Gloved laboratory staff set a heater's temperature by turning a dial on an endless encoder, whose clicks need up to 15 N mm; the panel is wiped with 70% ethanol. Measured along the shaft from the panel's face, the 6 mm D-shaft (4.5 mm across its flat, which is 7 mm long) ends 1.5 mm in front, the encoder's neck ends 6 mm behind, and the dial sits in a round cup that is 42.2 mm wide at its floor, 5 mm behind, and 42.6 mm at its rim, 2.2 mm in front, with a 12 mm hole in the floor for the shaft. We need 1,500 dials a year, with tooling spread over five years.

Five years make 7,500 dials, enough to share the cost of a mould, so this is an ABS moulding. At 41 mm across it runs about 0.6 mm clear of the cup at the skirt, which ends 1 mm above the cup's floor. Its side barely rises past the cup's rim and gives gloved fingers little to grip. A dimple 11 mm across therefore lies 14 mm off the axis, where 15 N mm / 14 mm = 1.1 N turns the dial past a click. The hub's D-shaped bore is 6.5 mm deep and 0.09 mm tighter than the shaft. A slit 1.2 mm wide lets the hub open as it goes on, and a bought spring ring round the 9.4 mm hub squeezes it shut. The back is hollow, because a solid disc would sink as it cooled. The mould parts at the skirt's rim, where the cup hides the line and the gate.

The part in build123d (millimetres):

```python
"""Dial."""

import math
from build123d import *

DIAL_D = 41
CUP_Z = -5
DIMPLE_D, DIMPLE_AT, DIMPLE_ANGLE = 11, 14, 26
DIAL_SKIRT = -4
DIAL_HUB = 9.4
SLIT = (1.2, 5)
CONTROL_Z = -13.5
SHAFT_D = 6
SHAFT_FLAT = 4.5
SHAFT_H = 15
GRIP = 0.09  # interference of the slit hub; the spring ring round it keeps the dial on
CUT = Mode.SUBTRACT


def polar(length, angle):
    return Vector(length, 0).rotate(Axis.Z, angle)


def cap(d, crown, rim, skirt, hub_d, hub_z, wall):
    """A domed cap with a skirt and a hub."""
    r, hub = d / 2, hub_d / 2
    with BuildPart() as part:
        with BuildSketch(Plane.XZ) as half:
            with BuildLine():
                TangentArc((0, crown), (r - 0.1, rim), tangent=(1, 0))
                Polyline((r - 0.1, rim), (r, skirt), (r - wall + 0.3, skirt), (r - wall + 0.15, rim - wall), (hub + 0.12, crown - wall - 0.3), (hub, hub_z), (0, hub_z), (0, crown))
            make_face()
            fillet(half.vertices().sort_by_distance((r, rim))[0], 0.6)
        revolve(axis=Axis.Z)
    return part.part


def slit(z):
    """Lets a hub spring"""
    with BuildPart() as blade:
        with BuildSketch(Plane.XY.offset(z)):
            Rectangle(DIAL_HUB + 1, SLIT[0])
        extrude(amount=SLIT[1], taper=1.5)
    return blade.part


def d_shaft(less=0):
    with BuildSketch() as shape:
        Circle((SHAFT_D - less) / 2)
        split(bisect_by=Plane.XZ.offset(SHAFT_D / 2 - SHAFT_FLAT + less / 2))
    return shape.sketch


with BuildPart() as dial:
    add(cap(DIAL_D, 4.4, 2.8, DIAL_SKIRT, DIAL_HUB, CUP_Z, 2.4))
    extrude(Pos(Z=CONTROL_Z + SHAFT_H) * d_shaft(GRIP), 7, dir=(0, 0, -1), mode=CUT)
    add(slit(CUP_Z), mode=CUT)
    with Locations(Pos(polar(DIMPLE_AT, DIMPLE_ANGLE)) * Rot(0, 0, DIMPLE_ANGLE) * Pos(Z=3.6) * Rot(0, 6, 0) * Pos(Z=10)):
        Sphere(math.hypot(10, DIMPLE_D / 2), rotation=(90, 0, 0), mode=CUT)

result = dial.part
```
